An oil buffer stops a circuit breaker's drive over 25 mm. Design its piston and rod. Heights are from the gland's inner end, up positive.

- Gland: bore 20.04 mm, reaching up to +31, with a 1 mm chamfer at its inner end.
- Liner: bore 32 mm, lower end at −102. Its orifices, from −71 down to −89, are to be covered one by one. Return ports begin at −51 and stay open at rest.
- Floor at −126; landing on it ends the stroke.
- Return spring, 23 mm inside, from the floor to −64 at rest.
- A roller meets the rod at +62.2, up to 4 mm off its axis.

Braking takes 13 kN, and 49 kN if the breaker is wrongly worked without gas. The piston must be up again in 50 ms; a 12 mm ball and a 4 × 20 mm pin are available for a valve. Oil at −30 to +40 °C. 400 a year.

The worst blow is 49 kN, 4 mm off the axis. On a 20 mm rod that gives 157 MPa direct and about 250 MPa in bending, so the piece is turned from quenched and tempered 42CrMo4. It is nitrided, and piston and rod are ground.

At rest the piston lies from −64 to −52, just under the return ports. It is 31.94 mm across, which leaves 0.03 mm all round, so the oil must use the orifices. Above it a 26 mm neck ends in a shoulder that stops against the gland.

Below, a 21 mm spigot passes inside the spring. It is 37 mm long and lands on the floor after exactly 25 mm.

The spigot is bored 12.2 mm for the ball, which rests on the cross pin. A blow lifts the ball 5 mm onto a 9 mm seat. On the way up it drops, and oil passes from an 8 mm cross hole in the neck to a 7 mm one under the piston.

CAD program (FreeCAD, mm):

```python
"""Buffer piston. The spring holds its collar against the gland. Its spigot lands on the cylinder's floor, and sets the open position of the contacts.
The ball in the spigot shuts as it is struck, and lets the oil back as it rises: it is ready again in 50 ms.
Here z = 0 is the piston's lower face, which at rest lies 64 under the gland's inner end."""

import FreeCAD as App
import Part
from FreeCAD import Vector
from math import acos, asin, atan2, cos, degrees, dist, radians, sin, sqrt


def polar(radius, angle, about=(0, 0)):
    return about[0] + radius * cos(radians(angle)), about[1] + radius * sin(radians(angle))


def heading(start, end):
    return degrees(atan2(end[1] - start[1], end[0] - start[0]))


PLATE_T = 15
LEG_L = 1560
BEAM_H = 260
BEAM_Z = LEG_L + 2 * PLATE_T
BEAM_TOP = BEAM_Z + BEAM_H
STROKE = 120
SHAFT_X, SHAFT_DROP = -90, 124
INNER_R = 100
DRIVE_ARM_LEAD = 15
POLE_HALF = degrees(asin(STROKE / 2 / INNER_R))
POLE_SHAFT = (SHAFT_X, BEAM_TOP - SHAFT_DROP)
DRIVE_PIN = polar(INNER_R, POLE_HALF + DRIVE_ARM_LEAD, POLE_SHAFT)
SEAL_T = 1.5
DECK_TOP = 1150
ROLLER_D = 47
MAIN = (-50, 1420)
OUTPUT_R = 160
ROLLER_R = 120
MAIN_CLOSED = 23.5
OUTPUT_PIN = polar(OUTPUT_R, MAIN_CLOSED, MAIN)
DRIVE_L = dist(OUTPUT_PIN, DRIVE_PIN)
DRIVE_PIN_OPEN = polar(INNER_R, DRIVE_ARM_LEAD - POLE_HALF, POLE_SHAFT)
REACH_OPEN = dist(MAIN, DRIVE_PIN_OPEN)
MAIN_OPEN = heading(MAIN, DRIVE_PIN_OPEN) - degrees(acos((REACH_OPEN**2 + OUTPUT_R**2 - DRIVE_L**2) / (2 * REACH_OPEN * OUTPUT_R)))
BUFFER_L = 178
BUFFER_STROKE = 25
BUFFER_ROOT = 0.8
BUFFER_SPIGOT = 21
BUFFER_BORE = 32
BUFFER_ROD_D = 20
BUFFER_PISTON_T = 12
BUFFER_ROOM = (40.5, 52)
BUFFER_SPRING_L = 62
BUFFER_GAP = 0.03
BALL_D, BALL_SEAT_D, BALL_SEAT_Z, BALL_DROP, BALL_PIN, BALL_WAYS = 12, 9, 2, 5, (4, 20), ((7, -5), (8, 18))  # each way is a cross hole and its height
BALL_Z = BALL_SEAT_Z - sqrt(BALL_D**2 - BALL_SEAT_D**2) / 2 - BALL_DROP
BALL_PIN_Z, BALL_WAY_END = BALL_Z - (BALL_D + BALL_PIN[0]) / 2, BALL_WAYS[1][1] + 5
GLAND_L = 17
GLAND_Z = BUFFER_L + SEAL_T
BUFFER_PISTON_Z = GLAND_Z - GLAND_L - BUFFER_ROOM[1] - BUFFER_PISTON_T
BUFFER_TOP = polar(ROLLER_R, MAIN_OPEN, MAIN)[1] - ROLLER_D / 2 + BUFFER_STROKE
PLAY = 0.04
SEAT = 0.025  # off a hole that a bought dowel, bush or shaft is pressed into


def section(*corners):
    """Half the section of a round piece, as (radius, z)."""
    points = [Vector(x, 0, z) for x, z in corners]
    return Part.Face(Part.makePolygon(points + points[:1]))


def rim(shape, radius, z):
    """The round edges of that radius at that height."""
    return [e for e in shape.Edges if isinstance(e.Curve, Part.Circle)
            and abs(e.Curve.Radius - radius) < 1e-4 and abs(e.Curve.Center.z - z) < 1e-4]


r, rod, top = BUFFER_BORE / 2 - BUFFER_GAP, (BUFFER_ROD_D - PLAY) / 2, round(BUFFER_TOP - DECK_TOP - BUFFER_PISTON_Z - 0.05, 1)
collar, foot, spigot = BUFFER_PISTON_T + BUFFER_ROOM[1], BUFFER_STROKE - BUFFER_SPRING_L, BUFFER_SPIGOT / 2

part = section((0, foot), (spigot - 1, foot), (spigot, foot + 1), (spigot, 0), (r, 0), (r, BUFFER_PISTON_T), (rod + 3, BUFFER_PISTON_T), (rod + 3, collar),
               (rod + BUFFER_ROOT, collar), (rod, collar + BUFFER_ROOT), (rod, top - 2), (rod - 0.7, top), (0, top)).revolve(Vector(0, 0, 0), Vector(0, 0, 1), 360)
part = part.makeFillet(1, rim(part, spigot, 0) + rim(part, rod + 3, BUFFER_PISTON_T))

part = part.cut(Part.makeCylinder((BALL_D + 0.2) / 2, BALL_SEAT_Z - foot, Vector(0, 0, foot)))
part = part.cut(Part.makeCylinder(BALL_SEAT_D / 2, BALL_WAY_END - foot, Vector(0, 0, foot)))
for diameter, z in (*BALL_WAYS, (BALL_PIN[0] - SEAT, BALL_PIN_Z)):
    part = part.cut(Part.makeCylinder(diameter / 2, BUFFER_BORE, Vector(BUFFER_BORE / 2, 0, z), Vector(-1, 0, 0)))

result = part
Part.show(result)
```
